This is the outer half of a toy robot's right upper arm, split on a fore-and-aft plane. It turns about the arm's length at the top and carries the elbow below.

Datum: the twist axis at the arm's top face, on the seam.

- Top: a stub 6.8 mm across ends in a flange 10 mm across, 2.4 to 3.8 mm below the datum. A rubber ring, 7 mm bore and 1 mm cord, must be squeezed to 0.8 mm above the flange.
- Elbow: axis across the arm, 17.1 mm below and 2.5 mm forward. The forearm's pin is drafted: 6.8 mm across at the seam, and 6.9 mm at 5 mm out. Its disc, 7.5 mm in radius, turns outside this part, with a friction ring between that starts 5.6 mm from the seam. Bend 0 to 90°, stopped at both ends against 0.34 N·m, shared by both halves. The forearm's stop faces lie 12 mm below the datum at the back at 0°, and 11.5 mm forward of it at 90°.
- The inner half offers a 2.3 mm screw 6.9 mm below and 7 mm forward, with a socket 4.36 mm across and 1 mm deep round it, and a 2.1 mm socket 6.4 mm below and 8 mm back.
- A 90 N pull along the arm, shared by both halves.
- 100,000 a year, indoor use.

The stub has to be trapped, since its flange cannot enter a closed tube. The seam runs through the twist axis and square to the elbow's, so neither bearing needs a slide.

I mould it in ABS with a 1.6 mm wall. The top wall has a 7 mm hole for the stub, and the flange hangs 0.8 mm under that wall, which squeezes the ring by a fifth. With the shell's 1.5° draft the wall's underside would lean down and leave the ring only 0.7 mm at 4 mm out, 0.1 mm less than it needs. So a shallow recess over the ring has 0.5°, which takes only 0.04 mm: the gap is 0.82 mm at the seam and 0.78 mm at 4 mm out, and the wall thins to 1.5 mm. The ring's other half lies under the inner half's wall, so I ask that half's designer for the same recess: 0.82 mm above the flange at the seam, 0.5° of draft, and 5.2 mm out from the twist axis. Below, the shell narrows to a hollow lug of 7 mm radius whose flat outer face lies 5.6 mm from the seam. 

The elbow pin runs in a 7.1 mm eye through the lug's wall. Half the pull is 45 N, and over 6.9 × 1.6 mm that is 4.1 MPa of bearing pressure.

A 4.2 mm spigot round the screw and a 2 mm peg at the back align the halves. The forearm stops on the rear hem at 0° and on the front wall at 90°; 0.34 N·m there is to be tested.

The part in CadQuery (millimetres):

```python
"""Right upper arm outer. The origin lies on the twist axis and the seam, 15.6 mm above the arm's top face; x points outward, y forward and z up."""

import math
import cadquery as cq

DRAFT, RIB_DRAFT, CORE_TAPER = 1.5, 0.7, 0.01  # skins; bosses, ribs and recesses; pins, on the radius
ARM_WALL = 1.6
FAR = 34  # beyond every skin
PEG_D = 2
PILOT_D = 1.8
BOSS_D, SPIGOT_D = 5, 4.2  # a boss in one half enters a sleeve in the other
SPIGOT, PILOT_MAX = 1, 20  # from the joint face: the spigot's tip, the deepest pilot
RING_GAP, RING_DRAFT = 0.8, 0.5  # the wall over the friction ring leans less than the skins
ARM_BOTTOM, ARM_TOP = -29, -15.6
ARM_REAR, ARM_FRONT, ARM_OUT = -11.3, 11.5, 10.5
ARM_FULLNESS, ARM_EDGE = 3, 1.2  # the section's exponent; the rounding of the top edge
UPPER_ARM_SCREW, UPPER_ARM_PEG = (7, -22.5), (-8, -22)
TWIST_D, TWIST_FLANGE_D = 7, 10
TWIST_FLANGE_Z = ARM_TOP - ARM_WALL - RING_GAP
ELBOW, ELBOW_LUG_R, ELBOW_LUG_X, ELBOW_DISC_R, ELBOW_PIN_D = (2.5, -32.7), 7, 5.6, 7.5, 7
ELBOW_HEM = [(-20, -27.6), (-8, -27.6), (ELBOW[0], -25.1)]  # between upper arm and forearm


def rect(a0, a1, b0, b1):
    return [(a0, b0), (a1, b0), (a1, b1), (a0, b1)]


def spaced(points, count):
    """Points at even steps along a polyline, and the polyline's length."""
    along = [0]
    for a, b in zip(points, points[1:]):
        along.append(along[-1] + (b - a).Length)
    spots = []
    for k in range(count + 1):
        s = along[-1] * k / count
        i = min(sum(r <= s for r in along), len(points) - 1)
        t = (s - along[i - 1]) / (along[i] - along[i - 1])
        spots.append(points[i - 1] + (points[i] - points[i - 1]) * t)
    return spots, along[-1]


def contour(inset):
    """The skin's levels, each with 1.2 times its distance inward."""
    if inset:
        return [cq.Vector(z, 1.2 * inset, 0) for z in (ARM_BOTTOM + inset, ARM_TOP - inset)]
    rows = []
    for i in range(109):
        z = ARM_BOTTOM + (ARM_TOP - ARM_BOTTOM) * i / 108
        rise = max(0.94 * ARM_EDGE - (ARM_TOP - z), 0)
        rows.append(cq.Vector(z, 1.2 * (ARM_EDGE - math.sqrt(ARM_EDGE**2 - rise**2)), 0))
    return rows


def section(z, inward, past, tilt):
    """One arc of the skin, from front to rear; it leans in by the draft."""
    v0, v1, high = ARM_REAR + inward, ARM_FRONT - inward, ARM_OUT - inward + past
    crest, power = (v0 + v1) / 2, 2 / ARM_FULLNESS
    lean, arc = math.tan(math.radians(DRAFT)) * high, []
    for j in range(201):
        half = v1 - crest if j < 100 else v0 - crest
        rise = math.sin(min(j, 200 - j) * math.pi / 200) ** power
        out = math.sin(abs(j - 100) * math.pi / 200) ** power
        y = crest + (half - math.copysign(lean, half) * rise) * out
        arc.append(cq.Vector(high * rise - past, y, z + tilt * high * rise))
    points, length = spaced(arc, 12)
    ways = [cq.Vector(way * high, -lean, way * tilt * high).normalized() * (length / 12) for way in (1, -1)]
    edge = cq.Edge.makeSpline(points, tangents=ways, parameters=list(range(13)), scale=False)
    return cq.Wire.assembleEdges([edge])


def body(inset=0.0, past=0.0):
    """The outer half of the skin, moved inward by inset and reaching past the seam."""
    count, slope = 14, math.tan(math.radians(DRAFT))
    arcs = []
    for k, row in enumerate(spaced(contour(inset), count)[0]):
        tilt = slope * (max(1 - 4 * k / count, 0) - max(4 * k / count - 3, 0))
        arcs.append(section(row.x, row.y / 1.2, past, tilt))
    cover = next(f for f in cq.Solid.makeLoft(arcs).Faces() if f.geomType() == "BSPLINE")
    edges = sorted(cover.Edges(), key=lambda e: abs(e.positionAt(0.5).x + past))
    chords = [cq.Edge.makeLine(e.startPoint(), e.endPoint()) for e in edges[2:]]
    loops = [edges[:2] + chords, *([e, chord] for e, chord in zip(edges[2:], chords))]
    flats = [cq.Face.makeFromWires(cq.Wire.assembleEdges(loop)) for loop in loops]
    return cq.Solid.makeSolid(cq.Shell.makeShell([cover, *flats]))


def post(at, diameter, start, end):
    """A round boss or hole along x, of that diameter at start; it widens toward end by the draft."""
    r, length = diameter / 2, end - start
    flare = length * math.tan(math.radians(RIB_DRAFT))
    return cq.Solid.makeCone(r, r + flare, length, cq.Vector(start, *at), cq.Vector(1, 0, 0))


def outline(corners, level, grow=0.0):
    """A closed wire through counterclockwise corners (y, z), moved outward by grow."""
    points, tips = [cq.Vector(a, b, 0) for a, b in corners], []
    for k, point in enumerate(points):
        before = (point - points[k - 1]).normalized()
        after = (points[(k + 1) % len(points)] - point).normalized()
        tip = point + (before + after).cross(cq.Vector(0, 0, 1)) * (grow / (1 + before.dot(after)))
        tips.append(cq.Vector(level, tip.x, tip.y))
    return cq.Wire.makePolygon(tips, close=True)


def prism(corners, start, end, draft=RIB_DRAFT, grow=0.0):
    """A rib, pad or pocket along x, with that outline at start; it widens toward end by the draft."""
    wider = grow + (end - start) * math.tan(math.radians(draft))
    return cq.Solid.makeLoft([outline(corners, start, grow), outline(corners, end, wider)], True)


def turned(profile, at):
    """A body of revolution along x through corners (radius, level)."""
    return (
        cq.Workplane("XY", origin=(0, *at))
        .polyline([(level, radius) for radius, level in profile])
        .close()
        .revolve(360, (0, 0, 0), (1, 0, 0))
    )


def spigot(at):
    r = SPIGOT_D / 2
    return turned([(0, 0.5), (r, 0.5), (r, 0.3 - SPIGOT), (r - 0.2, -SPIGOT), (0, -SPIGOT)], at)


def pilot(at, floor, tip=-SPIGOT):
    """The hole that a screw cuts into, with its lead-in, cored down toward the wall."""
    r, deep = PILOT_D / 2 + 0.03, min(floor - tip, PILOT_MAX)
    return turned([(0, tip - 0.2), (r + 0.3, tip - 0.2), (r, tip + 0.3), (r - deep * CORE_TAPER, tip + deep), (0, tip + deep)], at)


def peg(at, diameter, start, end):
    """A pin with a lead-in at its end."""
    r = diameter / 2
    return turned([(0, start), (r, start), (r, end + 0.3), (r - 0.3, end), (0, end)], at)


def pivot(at, diameter, reach):
    """The eye for a pin from cheek to cheek: of that diameter in the middle, drafted, with a lead-in."""
    r, flare = diameter / 2, reach * math.tan(math.radians(RIB_DRAFT))
    return turned([(0, reach + 1.6), (r + flare + 0.02, reach + 1.6), (r - flare, 0.3 - reach), (r - flare - 0.3, -reach), (0, -reach)], at)


def twist_bore():
    return cq.Workplane("XY", origin=(0, 0, TWIST_FLANGE_Z)).circle(TWIST_D / 2).extrude(ARM_TOP + 0.5 - TWIST_FLANGE_Z)


def ring_room():
    """A shallow recess in the top wall's underside, which keeps the friction ring's gap even."""
    reach, roof = TWIST_FLANGE_D / 2 + 0.2, ARM_TOP - ARM_WALL + 0.02  # half the draft's fall over the ring
    return prism(rect(-reach, reach, TWIST_FLANGE_Z, roof), -0.1, reach, -RING_DRAFT)


def lug_outline(level, grow):
    (y, z), r = ELBOW, ELBOW_LUG_R + grow
    return (
        cq.Workplane("YZ", origin=(level, 0, 0))
        .moveTo(y - r, -21 + grow)
        .lineTo(y - r, z - 0.3)
        .threePointArc((y - 0.3 - (r - 0.3) * math.sqrt(0.5), z - 0.3 - (r - 0.3) * math.sqrt(0.5)), (y - 0.3, z - r))
        .lineTo(y + 0.3, z - r)
        .threePointArc((y + 0.3 + (r - 0.3) * math.sqrt(0.5), z - 0.3 - (r - 0.3) * math.sqrt(0.5)), (y + r, z - 0.3))
        .lineTo(y + r, -21 + grow)
        .close()
        .val()
    )


def elbow_lug(inset, past):
    start, end = -past, ELBOW_LUG_X - inset
    narrower = (end - start) * math.tan(math.radians(1))
    return cq.Solid.makeLoft([lug_outline(start, -inset), lug_outline(end, -inset - narrower)], True)


def upper_arm_outside(inset=0.0):
    past = 0.3 * (inset > 0)
    below_hem = [(-20, -40), (20, -40), (20, -27), (7, -27), *reversed(ELBOW_HEM)]
    return (
        cq.Workplane(obj=body(inset, past))
        .cut(prism(below_hem, -0.6, FAR, grow=inset + 0.02))
        .cut(post(ELBOW, 2 * (ELBOW_DISC_R + 0.3 + inset), -1, FAR))  # room for the forearm's discs
        .union(elbow_lug(inset, past))
    )


def depth(at):
    """How far from the seam the skin lies over a place."""
    line = cq.Edge.makeLine(cq.Vector(-1, *at), cq.Vector(FAR, *at))
    return max(v.X for v in line.intersect(body()).Vertices())


def make_right_upper_arm_outer():
    y, z = UPPER_ARM_SCREW
    hollow = (
        upper_arm_outside(ARM_WALL)
        .cut(post(UPPER_ARM_SCREW, BOSS_D, -0.5, FAR))
        .cut(post(UPPER_ARM_PEG, 4.2, -0.5, FAR))
        .cut(prism(rect(y, y + 6, z - 4, z + 1.5), -0.5, FAR))  # tie to the wall
    )
    return (
        upper_arm_outside()
        .cut(hollow)
        .cut(ring_room())
        .cut(twist_bore())
        .cut(pivot(ELBOW, ELBOW_PIN_D, 8))
        .union(spigot(UPPER_ARM_SCREW))
        .union(peg(UPPER_ARM_PEG, PEG_D, 0.5, -3))
        .cut(pilot(UPPER_ARM_SCREW, depth(UPPER_ARM_SCREW) - ARM_WALL))
    )


result = make_right_upper_arm_outer()
```
